- Closes the gap between a wafer robot's rising lift tube and the top plate of its column, without rubbing.
- Datum: turning axis and the top plate's underside.
- Lift tube: 130 mm outside, anodised, moving 330 mm at up to 0.5 m/s.
- Top plate: 132 mm bore; recess 152.3 mm across and 1 mm deep in the underside; six M3 threads on a 142 mm circle. Plate and seal are lowered over the tube together.
- Room below the plate: the lift screw's bearing flange comes within 77.8 mm of the axis.
- A fan keeps the column under room pressure and draws air inward through the gap. Air outside is ISO 14644-1 class 1, 15 to 35 °C.
- No load but the air's.
- 300 a year.

A lip seal would rub on every stroke and shed particles above the column. I use a plain ring with a 130.6 mm bore instead: 0.3 mm of air round the tube, with the fan drawing inward.

That gap has an area of π × 130.3 × 0.3 = 123 mm². The bare plate's 1 mm gap would have 411 mm², and the same fan would draw through it much more slowly.

The ring is turned from acetal tube, bore and outside in one chucking so that they run true to each other. If the tube ever touches, it meets soft plastic and not a metal edge.

The outside is 152 mm. It sits 1 mm deep in the plate's recess with 0.15 mm of play all round, half the gap, and clears the bearing flange by 1.8 mm. At 5 mm thick the ring takes six countersunk M3 heads flush from below. Both ends of the bore are chamfered.

CAD program (OpenSCAD, mm):

```openscad
// Tube seal. Closes round the lift tube without touching it; the fan draws air inward through the gap.
// On the turning axis; z = 0 is the ring's lower face, 4 mm below the top plate's underside, and +z is up.

$fn = 96;
eps = 0.01;

TUBE_SEAL_D = 152;
TUBE_SEAL_T = 5;
TUBE_SEAL_GAP = 0.3;
TUBE_SEAL_SCREWS = circle_of(142, 6);
TUBE_D = 130;

M = 3;
CLEAR = 3.4;
LEAD_IN = 0.6;

bore = TUBE_D + 2 * TUBE_SEAL_GAP;

function circle_of(pcd, count, start = 0) =
    [for (k = [0 : count - 1]) let (a = start + 360 * k / count) pcd / 2 * [cos(a), sin(a)]];

// For ISO 10642 heads, 2.24 d across; opens at z = 0 and goes up.
module countersink(m, clear, depth) {
    translate([0, 0, -eps]) {
        cylinder(d = clear, h = depth + 2 * eps);
        // The 90 degree cone keeps its slope through the face.
        cylinder(r1 = 1.12 * m + eps, r2 = m / 2, h = 0.62 * m + eps);
    }
}

// Ring with both ends of the bore chamfered.
module sleeve(bore, outer, length, edge) {
    rotate_extrude($fn = 360)
        polygon([
            [bore / 2 + edge, 0],
            [outer / 2, 0],
            [outer / 2, length],
            [bore / 2 + edge, length],
            [bore / 2, length - edge],
            [bore / 2, edge]
        ]);
}

difference() {
    sleeve(bore, TUBE_SEAL_D, TUBE_SEAL_T, LEAD_IN);
    for (p = TUBE_SEAL_SCREWS)
        translate(p) countersink(M, CLEAR, TUBE_SEAL_T);
}
```
